If the crucible of a silicon crystal puller breaks, this part must catch all 700 kg of melt, 275 litres at 1,420 °C, and keep it off the water-cooled floor on which the part lies, in a furnace of 1,600 mm bore. From the furnace axis, a 130 mm shaft passes at the centre, live 90 mm heater posts at radius 470 mm (-45° and 135°) and 260 mm (52° and 232°), and 150 mm gas ducts at x = ±600, y = 330. An insulating board 1,560 mm across, with drain holes, rests on it 185 mm above the floor and carries an upright liner of 1,180 to 1,210 mm diameter; sleeves 176 mm outside and 150 mm inside stand on it round shaft and posts. Plan for 200 a year.

Graphite stands the melt's heat, and a tray cut from one disc has no joint to leak. The disc is turned to 1,560 mm, which leaves 20 mm to the furnace wall all round, then hollowed and bored on a portal mill.

The basin is 190 mm deep over a 15 mm floor. Its free area of about 1.65 m² gives 314 litres, against 275 of melt.

The room to spare is for freezing. Silicon grows as it freezes, and 700 kg then fills about 304 litres. A rim at 185 mm, where the brief has the board, would hold 280 litres, 24 too few, and the last melt could be pushed over the collars and down the holes. So rim, collars and lands stand 205 mm high, and the frozen charge ends 6 mm below the rim. The designers of the board and the sleeves are asked to take 20 mm off their undersides, so that all above them stays at its height. That leaves the board 70 mm thick instead of 90, and it lets up to 29% more heat down to the tray and the cooled floor.

Everything that passes through the floor has a collar 176 mm across, as high as the rim, so melt that stays below the rim cannot run down the holes. The collars of shaft and posts match the sleeves that stand on them. Holes of 110 mm keep the live posts 10 mm clear.

Six lands, 50 mm across on a 1,196 mm circle, hold up the board right under the liner, which would otherwise bear on it over open basin. Where the duct collars run into the rim, the narrow corners are left filled to a 26 mm radius that a cutter can follow.

The part in build123d (millimetres):

```python
"""Spill tray. Covers the water-cooled floor, and holds a whole charge, liquid or frozen: 314 litres, 720 kg of solid silicon."""

from math import hypot
from build123d import *

CENTRE = ((0, 0),)


def circle(d, n, start=0, about=(0, 0)):
    """n places on a pitch circle."""
    return [(about[0] + x, about[1] + y) for x, y in (polar(d / 2, start + 360 * k / n) for k in range(n))]


def grid(us, vs):
    return [(u, v) for u in us for v in vs]


def both(size, middle=0):
    return middle - size, middle + size


SHAFT_HOLE = 150
SIDE_R, SIDE_ANGLE, BOTTOM_R, BOTTOM_ANGLE = 470, -45, 260, 52  # electrodes of the two heaters
ELECTRODES = circle(2 * SIDE_R, 2, SIDE_ANGLE) + circle(2 * BOTTOM_R, 2, BOTTOM_ANGLE)
EXHAUST_X = 600
EXHAUST_Y = 330
EXHAUST_PORTS = grid(both(EXHAUST_X), [EXHAUST_Y])
FELT_D = 1560
POST_HOLE = 110
SPILL_WALL, SPILL_RIM, SPILL_COLLAR, SPILL_LANDS = 15, 205, 176, circle(1196, 6)  # the rim leaves room for silicon that grows as it freezes
DUCT_D = 150
SPILL_HOLES = ((SHAFT_HOLE, CENTRE), (POST_HOLE, ELECTRODES), (DUCT_D, EXHAUST_PORTS))


def prism(sketch, a, b, axis="Z", mode=Mode.ADD):
    """Extrudes a sketch from a to b along an axis. It is drawn in (y, z) for X, (x, z) for Y and (x, y) for Z."""
    plane = {"X": Plane.YZ.offset(a), "Y": Plane.XZ.offset(-b), "Z": Plane.XY.offset(a)}[axis]
    extrude(plane * sketch, b - a, dir=plane.z_dir, mode=mode)


def boss(d, a, b, at=CENTRE, axis="Z", mode=Mode.ADD):
    with BuildSketch(mode=Mode.PRIVATE) as sketch:
        with Locations(*at):
            Circle(d / 2)
    prism(sketch.sketch, a, b, axis, mode)


def bore(d, a, b, at=CENTRE, axis="Z"):
    boss(d, a, b, at, axis, Mode.SUBTRACT)


def spill_basin():
    r = FELT_D / 2 - SPILL_WALL
    with BuildSketch(mode=Mode.PRIVATE) as sketch:
        Circle(r)
        with Locations(*CENTRE, *ELECTRODES, *EXHAUST_PORTS):
            Circle(SPILL_COLLAR / 2, mode=Mode.SUBTRACT)
        fillet([corner for corner in sketch.vertices() if abs(hypot(corner.X, corner.Y) - r) < 0.001 and corner.Y > DUCT_D], 26)
        with Locations(*SPILL_LANDS):
            Circle(25, mode=Mode.SUBTRACT)
    return sketch.sketch


with BuildPart() as part:
    boss(FELT_D, 0, SPILL_RIM)
    prism(spill_basin(), SPILL_WALL, SPILL_RIM, mode=Mode.SUBTRACT)
    for hole, places in SPILL_HOLES:
        bore(hole, 0, SPILL_RIM, places)

result = part.part
```
